One shaft takes a gearbox's torque to two chain sprockets side by side. Positions in mm from the vehicle's middle plane, outward.

- Gearbox: hollow output, bore 30 with keyway for an 8 x 7 key, open from 175 in to a floor at 122; the shaft's end must be free to slide there
- Two sprockets, bore 30, same key, teeth 9.1 wide centred at 203 and 229; hubs point away from each other, out to 177.5 and 254.5
- Ball bearing 15 x 35 x 11, inner face at 261.5; it alone fixes the shaft endwise
- A closed housing ends the space at 276
- Peak torque 160 N m, reversing
- Either chain alone may pull 4.5 kN, which puts 3.1 kN on the bearing from the outer one and 2.1 kN from the inner
- Ten a year

Gearbox and sprockets set the main diameter at 30 mm, so the work lies in placing things along it. Between the two sprockets a 36 mm collar, 16.9 mm long, sets the tooth spacing.

C45 is turned, keyways are milled and the seats ground. The shaft bends most under the inner sprocket, with 2.1 kN x 64 mm = 134 N m, about 60 MPa with the keyway taken off. At the root of the 15 mm journal it is 3.1 kN x 5.5 mm, about 50 MPa.

One 80 mm keyway serves both gearbox and inner sprocket, and a 36 mm one serves the outer. Their round ends run into the collar, so each key has its full width right up to the collar's face.

A 19.5 mm shoulder and a circlip groove hold the bearing's inner ring. The other end stops at 124, which leaves 2 mm to the gearbox's floor for float.

The part in build123d (millimetres):

```python
"""Drive shaft. Shoulder and circlip fix it in its bearing; its other end is free to slide in the gearbox."""

from build123d import *

TOOTH_T = 9.1
OUTER_CHAIN_Y, INNER_CHAIN_Y = 229, 203
PLATE_T = 3.04
PLATE_Y = 281
PLATE_IN = PLATE_Y - PLATE_T
PLAY = 0.02
SHAFT_LEAD = 0.5
KEY_W = 8
KEY_H = 7
KEY_SINK = 4
DRIVE_KEY = 36
GEARBOX_KEY = 80
SHAFT_D = 30
SHAFT_COLLAR = 36
SHAFT_STEP = 19.5
SHAFT_STEP_L = 3
SHAFT_Y0 = 124
BEARING_BORE = 15
BEARING_W = 11
BEARING_JOURNAL = BEARING_BORE + 0.01
GROOVE_D, GROOVE_W, GROOVE_LAND = 14.3, 1.1, 1.4  # DIN 471 15 x 1
HOUSING_LIP = 5.5
BEARING_Y = PLATE_IN - HOUSING_LIP - BEARING_W
GROOVE_Y = BEARING_Y + BEARING_W
SHAFT_COLLAR_Y0, SHAFT_COLLAR_Y1 = INNER_CHAIN_Y + TOOTH_T / 2, OUTER_CHAIN_Y - TOOTH_T / 2
GEARBOX_KEY_Y, DRIVE_KEY_Y = SHAFT_COLLAR_Y0 - (GEARBOX_KEY - KEY_W) / 2, SHAFT_COLLAR_Y1 + (DRIVE_KEY - KEY_W) / 2  # their round ends lie in the collar


def outline(points):
    """A face inside the corners (x, y) or (x, y, radius)."""
    area = sum(a[0] * b[1] - a[1] * b[0] for a, b in zip(points, [*points[1:], points[0]]))
    face = Face(Wire.make_polygon([p[:2] for p in (points if area > 0 else points[::-1])]))
    for x, y, *radius in points:
        if radius:
            face = face.fillet_2d(radius[0], [face.vertices().sort_by_distance((x, y, 0))[0]])
    return face


def stepped(steps, lead):
    """Half the section of a shaft from (diameter, from, to), with a lead-in on each end and each rise."""
    points = [(0, steps[0][1])]
    for before, (d, a, b), after in zip([(0,), *steps], steps, [*steps[1:], (0,)]):
        for z, way, other in ((a, 1, before[0]), (b, -1, after[0])):
            points += [(d / 2 - lead, z), (d / 2, z + way * lead)][::way] if other < d else [(d / 2, z)]
    return points + [(0, steps[-1][2])]


def keyway(d, z, length):
    """A round-ended keyway in the +x side of a shaft of diameter d."""
    with BuildPart() as way:
        with BuildSketch(Plane((d / 2 - KEY_SINK, 0, z), (0, 0, 1), (1, 0, 0))):
            SlotOverall(length, KEY_W)
        extrude(amount=2 * KEY_H)
    return way.part


SHAFT_STEPS = [(SHAFT_D - PLAY, SHAFT_Y0, SHAFT_COLLAR_Y0), (SHAFT_COLLAR, SHAFT_COLLAR_Y0, SHAFT_COLLAR_Y1), (SHAFT_D - PLAY, SHAFT_COLLAR_Y1, BEARING_Y - SHAFT_STEP_L),
               (SHAFT_STEP, BEARING_Y - SHAFT_STEP_L, BEARING_Y), (BEARING_JOURNAL, BEARING_Y, GROOVE_Y + GROOVE_W + GROOVE_LAND)]
SHAFT_KEYWAYS = [(SHAFT_D, GEARBOX_KEY_Y, GEARBOX_KEY), (SHAFT_D, DRIVE_KEY_Y, DRIVE_KEY)]

with BuildPart() as shaft:
    with BuildSketch(Plane.XZ):
        add(outline(stepped(SHAFT_STEPS, SHAFT_LEAD)))
        with Locations((GROOVE_D / 2, GROOVE_Y)):
            Rectangle(BEARING_BORE, GROOVE_W, align=(Align.MIN, Align.MIN), mode=Mode.SUBTRACT)
    revolve(axis=Axis.Z)
    add([keyway(*way) for way in SHAFT_KEYWAYS], mode=Mode.SUBTRACT)

result = shaft.part
```
